Wanted: the winding of a breaker's short-circuit release. It carries 10 A all the time, with no more than 0.3 W of heat, and must give about 1,000 ampere-turns at 120 A. It slips over a plastic tube of 7 mm. Heights are measured along the tube from the underside of the iron yoke: the yoke's legs leave 1 to 19 mm free, and its back stands 6 mm in front of the axis. Its two ends must join the front of flat copper lugs, 10 mm wide and centred on the axis, whose faces lie 7.1 mm behind it. The lower lug is flat from 1.7 mm below the datum to 1.6 mm above, the upper one from 20 to 25 mm. The yoke's legs end 5.1 mm behind the axis. Production is 3,000,000 a year.

At 120 A, 8.5 turns give 1,020 ampere-turns. The half turn also matters: it lets both ends leave toward the lugs, one near each edge.

I use 1.6 mm enamelled copper wire. At 1.7 mm pitch the winding is 16 mm high and leaves 1 mm to each leg of the yoke; one more turn would use nearly all of that. The mean radius of 4.35 mm gives a 7.1 mm bore over the tube, and 10.3 mm outside, 0.85 mm clear of the yoke's back.

About 255 mm of wire has 0.0172 × 0.255/2.01 = 2.2 mΩ, so 10 A makes 0.22 W. Such thick wire also holds its own shape, so the winding needs no bobbin flanges.

The leads run back, then turn along the axis with a 1.6 mm bend and lie flat on the lugs, 0.4 mm behind the yoke's ends. They lie on the lugs for about 2.9 and 3.7 mm and are stripped there for joining. A wire former makes the whole piece.

CAD program (FreeCAD, mm):

```python
"""Coil."""

import FreeCAD as App
import Part
from FreeCAD import Vector
import math

COPPER_T = 1.2
LUG_X = -27.8
COIL_AT = Vector(-35.5, 1, 0)
YOKE_H = 20
WIRE_D, TURNS, COIL_PITCH, COIL_R, LEAD_R, LEADS = 1.6, 8.5, 1.7, 4.35, 1.6, (-4.5, 6.5)
LEAD_X, COIL_FOOT = LUG_X - (COPPER_T + WIRE_D) / 2 - COIL_AT.x, (YOKE_H - TURNS * COIL_PITCH) / 2


def wire(path, d):
    first = path.OrderedEdges[0]
    start = first.valueAt(first.FirstParameter)
    along = first.tangentAt(first.FirstParameter)
    profile = Part.Wire([Part.makeCircle(d / 2, start, along)])
    # solid, no Frenet, transformed corners
    return path.makePipeShell([profile], True, False, 0)


def bend(start, knee, end, radius):
    """Two straight edges at a right angle, with a rounded knee."""
    u = (start - knee).normalize()
    v = (end - knee).normalize()
    p, q = knee + u * radius, knee + v * radius
    middle = knee + (u + v) * (radius * (1 - math.sqrt(0.5)))
    return [
        Part.LineSegment(start, p).toShape(),
        Part.Arc(p, middle, q).toShape(),
        Part.LineSegment(q, end).toShape(),
    ]


turns = Part.makeHelix(COIL_PITCH, TURNS * COIL_PITCH, COIL_R)
turns.translate(Vector(0, 0, COIL_FOOT))

bottom = Vector(COIL_R, 0, COIL_FOOT)
top = Vector(-COIL_R, 0, COIL_FOOT + TURNS * COIL_PITCH)
bottom_knee = bottom - Vector(0, LEAD_X, 0)
top_knee = top - Vector(0, LEAD_X, 0)

path = Part.Wire(
    bend(bottom_knee + Vector(0, 0, LEADS[0]), bottom_knee, bottom, LEAD_R)
    + turns.Edges
    + bend(top, top_knee, top_knee + Vector(0, 0, LEADS[1]), LEAD_R)
)

result = wire(path, WIRE_D)
Part.show(result)
```
